This deck closes the top of a chip inspection machine's stand and carries about 50 kg of equipment; 20 are needed a year, each under 15 kg. Measured from the stand's centre, it lies on 40 mm slotted rails (M8 nuts) centred at x ±205 and y ±355, and may not overhang their outer edges. Above it stand four 30 mm posts with M8 threads at x ±195, y −345 and 45; four M16 threaded rods at x −185 and −5, y 125 and 305, which bring 21 kg; a console with M6 holes at x 95 and 193, y 107 and 363; its backplate with M5 holes at x 169 and 189, y 229 and 255; and an air unit with M4 holes at x 90, y 37 and 53. An M16 air union screws into the deck from below at (167, 45), and a 6 mm drain hose passes through at (146, 45). A mains inlet under the backplate, 50 x 52 mm at (156, 300), hangs into the deck and takes its plug from below. Bins slide on its top.

The mass limit rules out steel: 450 x 750 x 15 mm weighs 40 kg in steel and just under 14 in aluminium 6061. I laser-cut the plate, then drill, tap and countersink it in a jig.

The 15 mm gives the M16 rods 15 mm of thread without nuts on the rail side. It is also stiff: 206 N in the middle of the 370 mm between the rails, on a 220 mm wide strip, bends it by about 0.05 mm.

Eight countersunk M8 screws hold it to the rails, flush because bins slide over the top. The posts stand above the rails, so their screws come from below and are countersunk too; the posts therefore go on before the deck is laid on the stand. Console, backplate, air unit and air union screw into threads cut right through. The plug's opening is 54 x 61.5 mm with 8 mm corners, and the drain's hole is 8 mm.

The part in build123d (millimetres):

```python
"""Main deck."""

from collections import namedtuple
from build123d import *

ADD, CUT = Mode.ADD, Mode.SUBTRACT
UP = (0, 0, 1)
DOWN = (0, 0, -1)
STANDING, HANGING = (Align.CENTER, Align.CENTER, Align.MIN), (Align.CENTER, Align.CENTER, Align.MAX)
BOTH = (-1, 1)
HERE = Location()
PITCH = {2: 0.4, 2.5: 0.45, 3: 0.5, 4: 0.7, 5: 0.8, 6: 1, 8: 1.25, 10: 1.5, 16: 2}
TAP_DRILL = {2: 1.6, 2.5: 2.05, 3: 2.5, 4: 3.3, 5: 4.2, 6: 5, 8: 6.8, 10: 8.5, 16: 14}
CLEARANCE = {2: 2.4, 2.5: 2.9, 2.9: 3.2, 3: 3.4, 4: 4.5, 5: 5.5, 6: 6.6, 8: 9, 10: 11}
CAP = "ISO4762"
BUTTON = "ISO7380"
SUNK = "ISO10642"
TAPPING = "TAPPING"
COUNTERBORE = {CAP: {2: 4.3, 2.5: 5, 3: 6, 4: 8, 5: 9.5, 6: 11, 8: 14.5, 10: 18}, BUTTON: {8: 15}, TAPPING: {2.9: 6}}
SUNK_HEAD = 2.24  # countersunk head over thread diameter, ISO 10642
SPARE_PITCHES = 1.5  # thread beyond a screw's tip
PILOT_PITCHES = 1.6  # tap drill beyond the thread


def span(width, middle=0):
    return (middle - width / 2, middle + width / 2)


def size(ends):
    return ends[1] - ends[0]


def seats(out, points):
    """Places whose z points out of the work."""
    return [Location(Plane(point, z_dir=out)) for point in points]


def boss(places, d, height, mode=ADD):
    with Locations(*places):
        Cylinder(d / 2, height, align=STANDING, mode=mode)


def bore(places, d, depth):
    with Locations(*places):
        Cylinder(d / 2, depth, align=HANGING, mode=CUT)


def tapped(places, d, depth):
    """A blind thread with its tap drill running on below it."""
    bore(places, d, depth)
    bore(places, TAP_DRILL[d], depth + PILOT_PITCHES * PITCH[d])


def outline(corners, radius=0, plane=Plane.XY):
    """A closed sketch; a corner may name its own radius as a third number."""
    with BuildSketch(plane) as sketch:
        Polygon(*[corner[:2] for corner in corners], align=None)
        for corner in corners:
            if r := corner[2] if len(corner) > 2 else radius:
                fillet(sketch.vertices().sort_by_distance(corner[:2])[0], r)
    return sketch.sketch


def rectangle(us, vs, radius=0, plane=Plane.XY):
    return outline([(us[0], vs[0]), (us[1], vs[0]), (us[1], vs[1]), (us[0], vs[1])], radius, plane)


def slab(xs, ys, zs, radius, mode=ADD):
    """A block with rounded upright edges."""
    extrude(rectangle(xs, ys, radius, Plane.XY.offset(zs[0])), amount=size(zs), mode=mode)


Fixing = namedtuple("Fixing", "kind d length grip seats frames", defaults=[(HERE,)])


def clear_for(fix, head_room=0, hole=None):
    """Clearance holes of a joint, countersunk or counterbored as its screw asks."""
    hole = hole or CLEARANCE[fix.d]
    bore(fix.seats, hole, fix.length)
    if fix.kind == SUNK:
        rim = SUNK_HEAD * fix.d / 2
        with Locations(*fix.seats):
            Cone(hole / 2, rim, rim - hole / 2, align=HANGING, mode=CUT)
    if head_room:
        boss(fix.seats, COUNTERBORE[fix.kind][fix.d], head_room, CUT)


def tap_for(fix, through=0):
    """Threads of a joint: blind, or through a wall of that thickness."""
    mouths = [seat * Pos(0, 0, -fix.grip) for seat in fix.seats]
    if through:
        bore(mouths, fix.d, through)
    else:
        tapped(mouths, fix.d, fix.length - fix.grip + SPARE_PITCHES * PITCH[fix.d])


def within(frames, places):
    return [frame * place for frame in frames for place in places]


def seen_from(fix, frame=HERE):
    """The same joint, with its seats given in another frame."""
    return fix._replace(seats=within([frame.inverse()], within(fix.frames, fix.seats)), frames=(frame,))


STAND_X, STAND_Y = span(450), span(750)
PROFILE = 40
SLOT_LIP = 4.5
LEG_L, FRAME_Z = 600, 125
LEG_X, LEG_Y = STAND_X[1] - PROFILE / 2, STAND_Y[1] - PROFILE / 2
DECK_T, DECK_CORNER_R = 15, 0.5
DECK_Z = FRAME_Z + LEG_L + DECK_T  # top of the main deck
DECK_SCREWS_X, DECK_SCREWS_Y = 110, 230
DECK_SCREW = Fixing(SUNK, 8, 25, DECK_T + SLOT_LIP, seats(UP, [(i * x, j * y, DECK_Z) for x, y in ((LEG_X, DECK_SCREWS_Y), (DECK_SCREWS_X, LEG_Y)) for i in BOTH for j in BOTH]))
POST_INSET = 30
UPPER_Y = (STAND_Y[0], STAND_Y[0] + 450)
POSTS = [(x, y) for x in (STAND_X[0] + POST_INSET, STAND_X[1] - POST_INSET) for y in (UPPER_Y[0] + POST_INSET, UPPER_Y[1] - POST_INSET)]
POST_FOOT_SCREW = Fixing(SUNK, 8, 30, DECK_T, seats(DOWN, [(x, y, DECK_Z - DECK_T) for x, y in POSTS]))
SHELF = 220
SHELF_R = 20
SHELF_AT = Pos(-95, 215, 882)
ROD_D = 16
ROD_AT = SHELF / 2 - SHELF_R
ROD_XS, ROD_YS = span(2 * ROD_AT, SHELF_AT.position.X), span(2 * ROD_AT, SHELF_AT.position.Y)
CONSOLE_D = 160
CONSOLE_W = 280
CONSOLE_AT = Pos(STAND_X[1] - CONSOLE_D, STAND_Y[1] - CONSOLE_W, DECK_Z)
SHEET = 1.5
CONSOLE_SCREW = Fixing(BUTTON, 6, 12, SHEET, seats(UP, [(x, y, SHEET) for x in (30, 128) for y in (12, CONSOLE_W - 12)]), [CONSOLE_AT])
BACK_T = 2
BACK_SCREW = Fixing(BUTTON, 5, 12, BACK_T, seats(UP, [(x, y, BACK_T) for x in (104, 124) for y in (134, 160)]), [CONSOLE_AT])
INLET_AT = Pos(91, 205, 0) * Rot(180, 0, 0)
INLET_FLANGE = (31, 51.5)
INLET_LUGS = 40
AIR_UNIT_AT = Pos(146, POSTS[3][1], DECK_Z)
AIR_BRACKET_T = 2
AIR_UNIT_SCREW = Fixing(BUTTON, 4, 10, AIR_BRACKET_T, seats(UP, [(-56, j * 8, AIR_BRACKET_T) for j in BOTH]), [AIR_UNIT_AT])
AIR_IN_X = 21
DRAIN_HOLE = 8
AIR_INLET_AT = AIR_UNIT_AT * Pos(AIR_IN_X, 0, -DECK_T)
AIR_INLET_M = 16

at = Pos(0, 0, DECK_Z)
with BuildPart() as deck:
    slab(STAND_X, STAND_Y, (-DECK_T, 0), DECK_CORNER_R)
    for fix in (DECK_SCREW, POST_FOOT_SCREW):
        clear_for(seen_from(fix, at))
    for fix in (CONSOLE_SCREW, BACK_SCREW, AIR_UNIT_SCREW):
        tap_for(seen_from(fix, at), through=DECK_T)
    bore([(x, y, 0) for x in ROD_XS for y in ROD_YS], ROD_D, DECK_T)
    inlet, air, drain = (CONSOLE_AT * INLET_AT).position, AIR_INLET_AT.position, AIR_UNIT_AT.position
    slab(span(INLET_LUGS + 14, inlet.X), span(INLET_FLANGE[1] + 10, inlet.Y), (-DECK_T, 0), 8, CUT)  # mains plug
    bore([(air.X, air.Y, 0)], AIR_INLET_M, DECK_T)
    bore([(drain.X, drain.Y, 0)], DRAIN_HOLE, DECK_T)

result = deck.part
```
